- Job: carry the push of a ball nut up to the top plate of a microscope stage, which sits higher than the screw.
- Datum: screw axis at the nut flange's face. x toward the plate, y up, z along the nut's body.
- Nut: 14 mm body, 12 long; four M3 screws on a 21 mm circle, 30° above and below the x axis.
- Top plate: front face at x 24.5, two M3 threads 22 apart and two 3 mm dowels 35 apart, standing out 5 mm, all at y 28.5 and centred on z 6.
- Above: a cover at y 32.5.
- Below: a ledge with its top at y 16.5, from x 21.5 on.
- At the end of travel a bearing block, its top at y 21.5, comes to z 14.5.
- At the other end a post of the cover, from x 14.2 to 19.8, comes to z -15.8.
- Force along the screw: up to 560 N, both ways.
- Yearly need: 40.

The plate's screws lie 28.5 mm above the nut and 24.5 mm beside it, so the link is a crank. It rises from the nut, passes over the ledge with 3 mm to spare and ends 1 mm under the cover.

The neck beside the foot, 12 × 12 mm, is both bent and twisted. Bending gives 560 × 18.5 / 288 mm³ = 36 MPa and twist about 40 MPa, together some 78 MPa. The foot's ends, 7 × 6 mm, bear more. The dowels hold the twist with 560 × 28.5 / 35 = 456 N each, 11.5 mm out from the neck: 456 × 11.5 / 49 mm³ = 107 MPa. The screws hold the bending with 560 × 24.5 / 22 = 624 N each, 5 mm out: 624 × 5 / 42 mm³ = 74 MPa. In one corner the two add up to some 181 MPa. Yield of 6061-T6 is about 240 MPa, so the foot holds, with a third to spare. A 6.5 mm radius fills the corner below the neck.

The foot is 42 mm long to spread the screws and dowels, but only 7 mm high. It starts at y 24.5, so its end passes over the bearing block. That leaves just over 1 mm above the screw and dowel holes, the thinnest place.

Outline and one side are milled first, then the nut's bore from the other side, then the foot's holes.

The part in FreeCAD (millimetres):

```python
"""X link."""

import math
import FreeCAD as App
import Part
from FreeCAD import Vector

CLEARANCE = {2: 2.4, 2.5: 2.9, 3: 3.4, 4: 4.5, 5: 5.5, 6: 6.6, 8: 9}
LEAD_IN = 0.3
TIGHT = 0.02
DOWEL = (3, 10)  # locating pins: half is pressed into one piece, and half slips into the other
BALL_SCREW = {"nut": 14, "body": 12, "circle": 21}
STAGE_Y = 14
MIDDLE = {"y": (-87, 70)}
TOP = {"size": (232, 168)}
DRIVE_Z, BLOCK = 92.5, {"side": 43}
X_DRIVE = (80, STAGE_Y + MIDDLE["y"][0] - BLOCK["side"] / 2, DRIVE_Z)  # the ball screw's shoulder
LINK = {"boss": (28, 19), "foot": (42, 6), "screws": 22, "dowels": 35, "x_screw_z": 121}
X = Vector(1, 0, 0)
Z = Vector(0, 0, 1)


def span(size, middle=0):
    return middle - size / 2, middle + size / 2


def grid(xs, ys, zs):
    return [Vector(x, y, z) for x in xs for y in ys for z in zs]


def polar(radius, angle):
    return radius * math.cos(math.radians(angle)), radius * math.sin(math.radians(angle))


def block(x, y, z):
    """A box over three spans."""
    return Part.makeBox(x[1] - x[0], y[1] - y[0], z[1] - z[0], Vector(x[0], y[0], z[0]))


def turned(points):
    """Revolves a profile of (radius, z) about the z axis."""
    corners = [Vector(r, 0, z) for r, z in points]
    return Part.Face(Part.makePolygon(corners + corners[:1])).revolve(Vector(0, 0, 0), Z, 360)


def drilled(d, spots, way, depth):
    return [Part.makeCylinder(d / 2, depth, spot, way) for spot in spots]


def reamed(d, spots, way, depth):
    """A hole of H7 with its lead-in."""
    cutter = turned([(0, 0), (d / 2 + LEAD_IN, 0), (d / 2, LEAD_IN), (d / 2, depth), (0, depth)])
    turn = App.Rotation(Z, way)
    return [cutter.transformed(App.Placement(spot, turn).toMatrix()) for spot in spots]


def dowel_holes(spots, way):
    return reamed(DOWEL[0] + TIGHT, spots, way, DOWEL[1] / 2 + 1)


def ball_nut_holes(z):
    return [Vector(*polar(BALL_SCREW["circle"] / 2, angle), z) for angle in (30, 150, 210, 330)]


def nut_seat():
    """The bore and the four threads for a ball nut, in a link whose face lies on z = 0."""
    bore = reamed(BALL_SCREW["nut"], [Vector(0, 0, 0)], Z, BALL_SCREW["body"])
    return bore + drilled(3, ball_nut_holes(0), Z, BALL_SCREW["body"])


reach, rise, t = STAGE_Y - TOP["size"][1] / 2 - X_DRIVE[1], LINK["x_screw_z"] - DRIVE_Z, BALL_SCREW["body"]
(wide, high), (length, foot) = LINK["boss"], LINK["foot"]

# The inner corner between the boss and the arm is round
radius = 6.5
arc_x, arc_y = wide / 2 + radius, rise - 9 - radius
dx, dy = polar(radius, 135)
arc_start = Vector(wide / 2, arc_y, 0)
arc_end = Vector(arc_x, rise - 9, 0)
corner = Part.Arc(arc_start, Vector(arc_x + dx, arc_y + dy, 0), arc_end).toShape()
sides = Part.makePolygon([
    arc_end,
    Vector(reach, rise - 9, 0),
    Vector(reach, rise + 3, 0),
    Vector(0, rise + 3, 0),
    Vector(-wide / 2, high / 2, 0),
    Vector(-wide / 2, -high / 2, 0),
    Vector(wide / 2, -high / 2, 0),
    arc_start,
])
link = Part.Face(Part.Wire(sides.Edges + [corner])).extrude(Vector(0, 0, t))
link = link.fuse(block((reach - foot, reach), (rise - 4, rise + 3), span(length, t / 2))).removeSplitter()

holes = nut_seat()
holes += drilled(CLEARANCE[3], grid([reach - foot], [rise], span(LINK["screws"], t / 2)), X, foot)
holes += dowel_holes(grid([reach], [rise], span(LINK["dowels"], t / 2)), -X)
for hole in holes:
    link = link.cut(hole)

result = link
Part.show(result)
```
